Design one small pinion for three places in a robot's wrist drives: two servo motors and an intermediate shaft.

All three shaft ends are 8 mm across and 11.5 mm long from a shoulder, with a 2 x 2 x 8 mm round-ended key that stands 0.8 mm proud, and an M3 thread. A 13 mm washer, 2 mm thick, goes on the end. The mating wheels have 30 teeth of module 1, 20 degrees, at 24 mm centres. Measured from the shoulder, their teeth lie between 1 and 11 mm in one place and between 2 and 12 mm in the other two.

The motors are fitted with the pinion on, the tightest through a 21 mm bore. The intermediate shaft is the hardest worked, with a peak of 3.7 N m; the motors turn at up to 5000 rpm. All run in grease. The shop can't grind teeth. It needs 600 a year.

The centre distance settles the teeth: 48 - 30 = 18, just enough for a 20 degree hob not to undercut them. The tip circle is 20 mm and passes the 21 mm bore.

Wheel positions differ by 1 mm, so the teeth run the full 12 mm from the shoulder and cover both. That leaves no need for a hub, and the blank is a plain ring. It stands 0.5 mm proud of the shaft, so the washer clamps it. The washer stays inside the 15.5 mm root circle.

The peak puts 3.7/0.009 = 410 N on the teeth, about 130 MPa at the root. The key sees 3.7/0.004 = 925 N on 6 x 0.8 = 4.8 mm², or about 190 MPa. Over the keyway 2.75 mm of metal remains under the teeth.

I choose 16MnCr5, hobbed, broached and case-hardened, with a ground bore. Each tooth is cut 0.06 mm thin, since warp can't be ground away.

The model, in CadQuery:

```python
"""Wrist pinion."""

import math
import cadquery as cq


def polar(r, angle):
    return r * math.cos(math.radians(angle)), r * math.sin(math.radians(angle))


KEY_WIDTH, KEY_DEPTH = 2, 1  # DIN 6885 by shaft: width, depth in the hub
LEAD_IN = 0.3

MODULE = 1
TEETH = 18
LENGTH = 12
BORE = 8
BACKLASH = 0.06  # of the module; there is no gear grinder, so it allows for the warp of case hardening


def tooth_outline(m, teeth):
    """Involute teeth of 20 degrees as a hob leaves them, one tooth on +x."""
    pitch_r, angle = m * teeth / 2, math.radians(20)
    base_r, root_r, tip_r = pitch_r * math.cos(angle), pitch_r - 1.25 * m, pitch_r + m

    def half(r):
        roll = math.acos(min(base_r / r, 1))
        return math.degrees((math.pi / 2 - BACKLASH) / teeth + math.tan(angle) - angle - math.tan(roll) + roll)

    low = root_r + 0.4 * m
    toe, step = half(low) + math.degrees(0.25 * m / root_r), 360 / teeth
    outline = cq.Workplane("XY").moveTo(*polar(root_r, -toe))
    for k in range(teeth):
        a = k * step
        rise, fall = ([polar(r, a + side * half(r)) for r in (low, pitch_r, tip_r)] for side in (-1, 1))
        outline = (
            outline.lineTo(*rise[0])
            .threePointArc(rise[1], rise[2])
            .lineTo(*fall[2])
            .threePointArc(fall[1], fall[0])
            .lineTo(*polar(root_r, a + toe))
        )
        if k < teeth - 1:
            outline = outline.lineTo(*polar(root_r, a + step - toe))
    return outline.close()


blank = (
    cq.Workplane("XY")
    .circle(MODULE * (TEETH + 2) / 2)
    .circle(BORE / 2)
    .extrude(LENGTH)
    .edges("%CIRCLE")
    .chamfer(LEAD_IN)
)
keyway = cq.Workplane("XY").box(BORE / 2 + KEY_DEPTH, KEY_WIDTH, LENGTH, centered=(False, True, False))

wheel = blank.intersect(tooth_outline(MODULE, TEETH).extrude(LENGTH)).cut(keyway)

result = wheel
```
